Insulating body of a three-pole DC plug, 138 V and 28 A, that mates blind at the back of a battery cartridge and by hand on a cord. Sizes in mm; y runs forward from the front of its mounting face.

- Socket: three cells at a pitch of 15, each 13.3 x 10.1 at the mouth, with two corners bevelled 2.35 on the same side. They narrow by 0.6 degrees a side and are 32 deep. The mouth lies at y 0 on the cord and y 2.2 in the cartridge.
- Blades in the cells: 8.4 x 1.2, on the centre lines.
- Contacts, loaded from behind: 9.5 x 6.6 at the root, from y −2.4 to 28.
- Cartridge wall in front of the mounting face: 1 thick, opening 43.4 x 10.2.
- Room behind that wall: 70 x 36.
- Hood against the back of the flange, at y −2.5: 66 x 33, with a hole for each wire. It shuts the contacts' rooms and backs the contacts against the mating force.
- Screws through flange and hood, 28 either side of centre: M3 into threads in the cartridge wall, 2.9 tapping screws into bosses on the cord.
- A test finger must not reach a contact, even on a loose cartridge.
- Flame class V0. 24,000 a year.

A loose cartridge is still live, so each contact goes wholly inside a prong of its own, closed at the tip except for a slot for the blade. The slot is 8.8 x 1.8 mm and flares by 15 degrees a side to catch the blade; no finger enters it.

The prongs are 12.8 x 9.6 mm at the root and 30 mm long, which leaves 0.25 mm a side in the cells and at least 2 mm to their floor. Two bevelled corners on each make the plug go in one way only. Tip edges are chamfered 0.7 mm for blind entry.

Outside and inside both narrow toward the tip by 0.6 degrees a side, so the side walls stay even at about 1.3 mm. The contacts' rooms open at the back, so a straight-pull mould makes the whole piece without slides.

The flange, 66 x 33 x 2.5 mm, has a 3.4 mm screw hole 28 mm either side of centre. PC in a V0 grade is tough enough for prongs that get knocked.

The part in CadQuery (millimetres):

```python
"""Plug shell. It mates along +y; y = 0 is the front of its flange. Each contact lies wholly inside its prong."""

import math
import cadquery as cq

BOTH = (1, -1)
POLES = (-15, 0, 15)
BLADE_W = 8.4
BLADE_T = 1.2
PRONG = (12.8, 9.6)
NOSE_L = 30
PRONG_WALL = 1.6
PLUG_FLANGE = (66, 33, 2.5)
PLUG_SCREW_X = 28
CLEAR_M3 = 3.4


def keyed(play, draft=0.0):
    """A prong of the plug in section: it is bevelled on one side, so it goes in one way only."""
    x = PRONG[0] / 2 + play + draft
    z = PRONG[1] / 2 + play + draft
    bevel = 2.2 + 0.6 * play + (2 - math.sqrt(2)) * draft
    return [(x, -z), (x, z), (bevel - x, z), (-x, z - bevel), (-x, bevel - z), (bevel - x, -z)]


def slot(draft=0.0):
    """The way in for a blade, in section."""
    x = (BLADE_W + 0.4) / 2 + draft
    z = (BLADE_T + 0.6) / 2 + draft
    return [(x, -z), (x, z), (-x, z), (-x, -z)]


def tapered(start, end, y, length):
    """A body from one section at y to another, length further along +y."""
    return (
        cq.Workplane("XZ", origin=(0, y, 0))
        .polyline(start)
        .close()
        .workplane(offset=-length)
        .polyline(end)
        .close()
        .loft()
    )


wide, high, thick = PLUG_FLANGE
slope = math.tan(math.radians(0.6))
floor = NOSE_L - PRONG_WALL

shell = cq.Workplane("XZ").rect(wide, high).extrude(thick).edges("|Y").fillet(4)

prong = tapered(keyed(0), keyed(0, -NOSE_L * slope), 0, NOSE_L)
for x in POLES:
    shell = shell.union(prong.translate((x, 0, 0)))
shell = shell.faces(">Y").edges().chamfer(0.7)

# rooms for the contacts
room_l = NOSE_L + 1
room = tapered(keyed(-PRONG_WALL), keyed(-PRONG_WALL, room_l * slope), floor, -room_l)
# funnels for the blades
funnel = tapered(slot(), slot(PRONG_WALL * math.tan(math.radians(15))), floor, PRONG_WALL)
for x in POLES:
    shell = shell.cut(room.translate((x, 0, 0))).cut(funnel.translate((x, 0, 0)))

screws = (
    cq.Workplane("XZ")
    .pushPoints([(s * PLUG_SCREW_X, 0) for s in BOTH])
    .circle(CLEAR_M3 / 2)
    .extrude(thick)
)

result = shell.cut(screws)
```
